A robot's arm hangs on a spindle in a crossed roller bearing. Your part holds the bearing's inner ring on that spindle from below.

Take the bearing's lower face as datum, on its axis. The inner ring runs from 40 to 52.3 mm in diameter; the outer ring, which stands still, begins at 52.7 mm. The spindle's end face is 0.2 mm inside the datum and has six M3 threads, 7.8 mm deep, on a 33 mm circle. A neck of 24 mm diameter goes on downward through the middle. The space below is a bore of 58 mm, with a floor 9 mm down.

The arm tilts the joint with about 17 N m and weighs 70 N with its load. Clean, dry air. We need 200 a year, one for each robot.

The ring bridges from the spindle's screws to the bearing's inner ring. Its 47 mm outside overlaps the inner ring by 3.5 mm all round, yet stays almost 3 mm away from the standing outer ring. The 26 mm bore passes the neck with 1 mm to spare.

Since the spindle ends 0.2 mm inside the bearing's face, the ring bears on the bearing first and really clamps it.

If the screws alone held the 17 N m, the most loaded would see about 4 x 17 / (6 x 0.033) = 340 N, a light load for M3. Stainless 304, 3 mm thick, carries that over the step of about 4 mm from screw to bearing, but not an M3's usual 1 N m of tightening. Nothing backs the ring inside the bearing, so the screws dish it. At 1 N m they pull about 10 kN together, which bends the ring with 10 000 x 4 / (2 x pi) = 6400 N mm. Its section through a hole, 7.1 x 3² / 6 = 10.7 mm³, would then see 600 MPa, and 304 yields at about 205 MPa. So tighten the screws to 0.3 N m, with threadlocker: that gives about 500 N each, still above the 340 N, and 180 MPa in the ring. With cap heads the stack is 6 mm deep, which leaves 3 mm above the floor.

Turned from bar; the six 3.4 mm holes are drilled in a jig.

The model, in OpenSCAD:

```openscad
// Spindle ring.
// Clamps the shoulder bearing's inner ring on the spindle.
// z = 0 is the underside, where the screw heads sit; the face at z = 3 lies on the brief's datum, the bearing's lower face.

$fn = 96;

CLEAR_3 = 3.4;
SPINDLE_D = 47;
SPINDLE_CIRCLE = 33;
SPINDLE_RING_T = 3;
WELD_NECK_D = 24;
eps = 0.01;

// Places the children evenly around a circle.
module ring(circle, count, start = 0) {
    for (k = [0 : count - 1])
        rotate([0, 0, start + 360 * k / count])
            translate([circle / 2, 0, 0])
                children();
}

// Turned ring with its edges broken.
module spacer_ring(bore, d, length, edge = 0.2) {
    ri = bore / 2;
    ro = d / 2;
    rotate_extrude()
        polygon([
            [ri + edge, 0], [ro - edge, 0],
            [ro, edge], [ro, length - edge],
            [ro - edge, length], [ri + edge, length],
            [ri, length - edge], [ri, edge]
        ]);
}

module spindle_ring() {
    difference() {
        spacer_ring(WELD_NECK_D + 2, SPINDLE_D, SPINDLE_RING_T);
        ring(SPINDLE_CIRCLE, 6)
            translate([0, 0, -eps])
                cylinder(d = CLEAR_3, h = SPINDLE_RING_T + 2 * eps);
    }
}

spindle_ring();
```
